This shaft drives a hydraulic pump through a wet clutch: 340 N m, 2,500 rpm. Stations along it, pump at the minus end:

- 35 x 17 ball bearings from −122.5 and from 46. A 5.5 mm spacer lies between the first and the shaft's shoulder at −100.
- Pump: 13-tooth 7/8 in spline, 16/32 pitch, entering at −150.8. Lip seal for 35 mm at −137 to −130.
- Idling gear on a 40 mm needle cage, −23.4 to 3.4.
- Clutch hub, −62.35 to −34.85, with a 30-tooth module 1.5 spline from −44.85 up.
- Piston and cup with 40 mm bores, sealed by 2.5 mm O-rings at −79.3 and −91. Oil at 17 bar must reach the gap between them at −85, and a trickle must reach the hub at −54.
- Oil enters at the other end, 74, in a 25.2 mm bore with an O-ring at 68.5.
- 40 mm circlips from −96.25, −26.85, 5.1 and 26.75; pressed brake rotor with a 39.5 mm bore, 28.5 to 33.5.

3,000 a year.

Needles and seals run straight on this shaft, so it's 16MnCr5, turned, case hardened and ground. The body is 40 mm, stepping down to 35 for the bearings and 24.9 at the oil end.

The hub's spline has its roots at 41.25 mm, above the body, so the hob runs out freely. Each tooth carries 500 N on about 25 mm², or 20 MPa.

A 17 mm drilling from the oil end stops at −87. A 4 mm cross hole feeds the piston, and a 1 mm jet the hub. About 11 mm of solid steel separates the drilling from the pump's socket. The socket has a groove behind its 27 mm spline, where the broaching chips collect. That groove is the weakest section: 340,000 × 17.5 / (π/2 × (17.5⁴ − 11.75⁴)) = 51 MPa.

Both mouths are 60° cones, on which the shaft is hobbed and ground. The lip seal's track is ground 0.05 mm a side below the bearing seat, so the bearing slides over it.

The part in FreeCAD (millimetres):

```python
"""Output shaft."""

from math import acos, cos, degrees, pi, radians, sin, tan
import FreeCAD as App
import Part
from FreeCAD import Vector

PUMP_FACE = -167.1
RAMP, RAMP_L = 1, 2.7  # the 20 degree lead-in that takes an O-ring
SPIGOT_END = 46
SHAFT_SPLINE = dict(module=1.5, teeth=30, backlash=0.15)
PUMP_SPLINE = dict(module=25.4 / 16, teeth=13, pressure_angle=30, backlash=-0.08)  # SAE B, 7/8 in, 16/32 pitch
PUMP_SPLINE_R, PUMP_SPLINE_L = (9.6, 11.3), 27
BODY_R, JOURNAL_R, ROTOR_SEAT_R, TIP_R, SPLINE_R = 20, 17.5, 19.75, 12.6, 24
BALL_W = 17
TIP_END, BEARING_1, SHOULDER, BEARING_2, SHAFT_END = 74, SPIGOT_END, -100, -122.5, PUMP_FACE + 16.3  # bearings: their lower stations
RING_T, RING_GROOVE_R, RING_GROOVE_W, WASHER_T = 1.75, 18.75, 1.85, 1.5  # DIN 471-40
ROTOR_AT = 28.5
BELL_FACE = 3.5
BELL_FLOOR = -23.5
WASHERS = (BELL_FACE + 0.1, BELL_FLOOR - 0.1 - WASHER_T)
BACKING_TOP, BACKING_T = WASHERS[1] - RING_T, 8
PACK_TOP = BACKING_TOP - BACKING_T
HUB_FLOOR = PACK_TOP - 10
SPLINE_TOP = PACK_TOP - 0.2
SPLINE_END = PACK_TOP - 9.5
CUP_BACK = -94.5
FEED_AT = -85
RINGS = (ROTOR_AT - RING_T, WASHERS[0] + WASHER_T, BACKING_TOP, CUP_BACK - RING_T)
SEAL_W = 3.3
SHAFT_SEALS = (-79.3, -91)
SLIDING_GLAND = 2.2
SHAFT_GROOVES = [(RING_GROOVE_R, z - play, RING_GROOVE_W) for z, play in zip(RINGS, (0, 0, 0.1, 0))] + [(BODY_R - SLIDING_GLAND, z - SEAL_W / 2, SEAL_W) for z in SHAFT_SEALS]
FEED_PLAY = 0.15  # a side: the nose stays clear of its bore when the tooth load shifts the shaft in its bearing
FEED_R, LIP_R = TIP_R - FEED_PLAY, JOURNAL_R - 0.05  # the tracks of the feed ring and the lip seal
FEED_END = [(FEED_R - RAMP, TIP_END), (FEED_R, TIP_END - RAMP_L), (FEED_R, BEARING_1 + BALL_W),
            (JOURNAL_R + 0.005 - 0.8, BEARING_1 + BALL_W), (JOURNAL_R + 0.005, BEARING_1 + BALL_W - 0.8), (JOURNAL_R + 0.005, BEARING_1),
            (ROTOR_SEAT_R + 0.03, BEARING_1), (ROTOR_SEAT_R + 0.03, ROTOR_AT), (BODY_R - 0.02, ROTOR_AT - RING_T), (BODY_R - 0.02, SPLINE_TOP), (SPLINE_R, SPLINE_TOP)]
PUMP_END = [(LIP_R - 1.5, SHAFT_END), (LIP_R, SHAFT_END + 4), (LIP_R, BEARING_2 - 2), (JOURNAL_R + 0.005, BEARING_2 - 2), (JOURNAL_R + 0.005, SHOULDER),
            (BODY_R - 0.03 - 0.5, SHOULDER), (BODY_R - 0.03, SHOULDER + 0.5), (BODY_R - 0.03, SPLINE_END),
            (SPLINE_R - 0.8, SPLINE_END), (SPLINE_R, SPLINE_END + 0.8)]
OIL_BORE_D, OIL_BORE_END, FEED_D = 17, FEED_AT - 2, 4  # as wide as a stock drill of this length
SOCKET_D, SOCKET_END, CHIP_ROOM = 19.25, SHAFT_END + 42, (11.75, SHAFT_END + PUMP_SPLINE_L, 6)
SOCKET_MOUTH, FEED_MOUTH = ([(r + w, end), (r, end + way * w / tan(radians(30)))] for r, w, end, way in ((SOCKET_D / 2, 2.4, SHAFT_END, 1), (OIL_BORE_D / 2, 1.2, TIP_END, -1)))
JET = Vector(0, BODY_R, HUB_FLOOR - 9)
JET_D = 1
JET_SPOT = (3, 2)

ORIGIN, X, Y, Z = Vector(0, 0, 0), Vector(1, 0, 0), Vector(0, 1, 0), Vector(0, 0, 1)


def turned(points):
    """A solid of revolution about Z from corners (r, z)."""
    outline = Part.makePolygon([Vector(r, 0, z) for r, z in points + points[:1]])
    return Part.Face(outline).revolve(ORIGIN, Z, 360)


def groove(size, depth=6):
    floor, start, width = size
    at = Vector(0, 0, start)
    return Part.makeCylinder(floor + depth, width, at).cut(Part.makeCylinder(floor, width, at))


def polar(r, angle):
    return Vector(r * cos(radians(angle)), r * sin(radians(angle)), 0)


def drilled(d, depth):
    """A blind hole from z = 0 downward, with the drill's point."""
    return turned([(0, 0), (d / 2, 0), (d / 2, -depth), (0, -depth - 0.3 * d)])


def toothed(start, length, radii=None, *, module, teeth, backlash=0, pressure_angle=20):
    """An involute prism with a tooth on +x; radii (root, tip) cut it short for a spline's hole."""
    pitch = module * teeth / 2
    angle = radians(pressure_angle)
    base = pitch * cos(angle)
    root, tip = radii or (pitch - 1.25 * module, pitch + 1.02 * module)
    half = pi / 2 / teeth - backlash / 2 / pitch + tan(angle) - angle
    flank = []
    for r in (root, (root + tip) / 2, tip):
        roll = acos(min(base / r, 1))
        flank.append((r, degrees(half - tan(roll) + roll)))
    step = 360 / teeth
    edges = []
    for k in range(teeth):
        a = k * step
        up, down = [polar(r, a - w) for r, w in flank], [polar(r, a + w) for r, w in flank[::-1]]
        arcs = (
            up,
            (up[2], polar(tip, a), down[0]),
            down,
            (down[2], polar(root, a + step / 2), polar(root, a + step - flank[0][1])),
        )
        edges += [Part.Arc(*points).toShape() for points in arcs]
    prism = Part.Face(Part.Wire(edges)).extrude(Vector(0, 0, length))
    return prism.translated(Vector(0, 0, start))


def hobbed(gear, start, end):
    """What the hob takes from a blank."""
    blank = Part.makeCylinder(gear["module"] * (gear["teeth"] / 2 + 3), end - start, Vector(0, 0, start))
    return blank.cut(toothed(start, end - start, **gear))


part = turned([(0, FEED_MOUTH[1][1]), *FEED_MOUTH[::-1], *FEED_END, *PUMP_END[::-1], *SOCKET_MOUTH, (0, SOCKET_MOUTH[1][1])])
part = part.rotated(ORIGIN, Z, 180 / SHAFT_SPLINE["teeth"])  # the seam lies between two teeth
for size in SHAFT_GROOVES:
    part = part.cut(groove(size))
part = part.cut(hobbed(SHAFT_SPLINE, SPLINE_END, SPLINE_TOP))
part = part.cut(drilled(OIL_BORE_D, TIP_END - OIL_BORE_END).translated(Vector(0, 0, TIP_END)))
part = part.cut(Part.makeCylinder(FEED_D / 2, 2 * SPLINE_R, Vector(0, -SPLINE_R, FEED_AT), Y))

part = part.cut(drilled(*JET_SPOT).rotated(ORIGIN, X, -90).translated(JET))
part = part.cut(Part.makeCylinder(JET_D / 2, BODY_R, JET, -Y))

part = part.cut(drilled(SOCKET_D, SOCKET_END - SHAFT_END).rotated(ORIGIN, X, 180).translated(Vector(0, 0, SHAFT_END)))
room_r, room_start, room_w = CHIP_ROOM
part = part.cut(Part.makeCylinder(room_r, room_w, Vector(0, 0, room_start)))
part = part.cut(toothed(SHAFT_END, PUMP_SPLINE_L, PUMP_SPLINE_R, **PUMP_SPLINE))

result = part
Part.show(result)
```
